The small belt pulley in a robot's wrist is open at its outer end, so that the belt can be slipped on. Once it is on, something has to keep it there. That is your part.

The pulley's end face is 27.9 mm across and has three M3 threads on a 16 mm circle. The belt runs 1 mm below this face, and its back stands at a diameter of 30.3 mm. A fixed lid lies 5 mm above the face, and screw heads have to fit under it too.

The belt only brushes the part now and then, at up to 5,940 rpm. Fitters take it off at each belt change. Make 300 a year.

All it must do is stand a little higher than the belt's back. A flat disc 31 mm in diameter does that, with 0.35 mm to spare all round.

It is laser-cut from 1 mm stainless sheet. At that thickness it stays flat under three screws, and the rubbing belt has no coating to wear off. With low M3 button heads, 1.65 mm high, the stack is 2.65 mm tall and clears the lid by more than 2 mm.

The holes are 3.4 mm on the 16 mm circle. An 8 mm hole is left in the middle. Both faces are alike, so it cannot be put on the wrong way round. Tumbling takes the burr off the edge that the belt touches.

CAD program (CadQuery, mm):

```python
"""Pulley rim."""

import math
import cadquery as cq

CLEAR = {2.5: 2.9, 3: 3.4, 4: 4.5, 5: 5.5, 6: 6.6}  # ISO 273 medium


def polar(r, angle):
    return (r * math.cos(math.radians(angle)), r * math.sin(math.radians(angle)))


def circle_of(pcd, count, start=0):
    return [polar(pcd / 2, start + 360 * k / count) for k in range(count)]


PULLEY_RIM = 1.5


class Belt:
    """An HTD belt and its two pulleys."""

    def __init__(self, pitch, teeth, cord):
        self.pitch = pitch
        self.teeth = teeth  # on the reducer, on the motor
        self.cord = cord  # pitch line above the pulley

    def radius(self, which):
        return self.teeth[which] * self.pitch / (2 * math.pi) - self.cord


BELT_339 = Belt(3, (30, 30), 0.38)
PULLEY_RIM_AT = circle_of(16, 3)

outside = round(2 * (BELT_339.radius(0) + PULLEY_RIM))
inside = 8

result = (
    cq.Workplane("XY")
    .circle(outside / 2)
    .circle(inside / 2)
    .pushPoints(PULLEY_RIM_AT)
    .circle(CLEAR[3] / 2)
    .extrude(1)
)
```
